A small walking robot has printed plastic feet that would slip and clatter on a smooth laboratory floor, and each needs a tread. The foot's tip is part of a cylinder of 19 mm radius, 15 mm wide between its chamfers. The round part spans about 103°, with its middle pointing at the floor. The tread must add 1.5 mm to the leg's length, and it bears 30 N when the foot lands. It wears, so it should be easy to renew; thirty a year are needed for new robots.

Rubber gives the grip, and a plain strip of 1.5 mm sheet gives the height. Nothing has to be moulded, since a strip this thin bends round a 19 mm radius by hand. It is cut flat and glued on, and a worn one is peeled off and replaced.

The strip is 14 mm wide, which leaves 0.5 mm of the foot's face at each side, so its edges do not overhang and peel. It covers 90° of the round part and stops about 6° short of each end, where the foot turns straight. Cut flat, that is 19.75 x π / 2 = 31 mm long.

The part in OpenSCAD (millimetres):

```openscad
// Sole. A rubber strip round the foot's tip; origin at the centre of the tip's arc, the floor toward -y.

$fn = 192;

FOOT_R = 19;
SOLE_T = 1.5;
SOLE_W = 14;
SOLE_ARC = 90;

module sole() {
    rotate([0, 0, -90 - SOLE_ARC / 2])
        rotate_extrude(angle = SOLE_ARC)
            translate([FOOT_R, -SOLE_W / 2])
                square([SOLE_T, SOLE_W]);
}

sole();
```
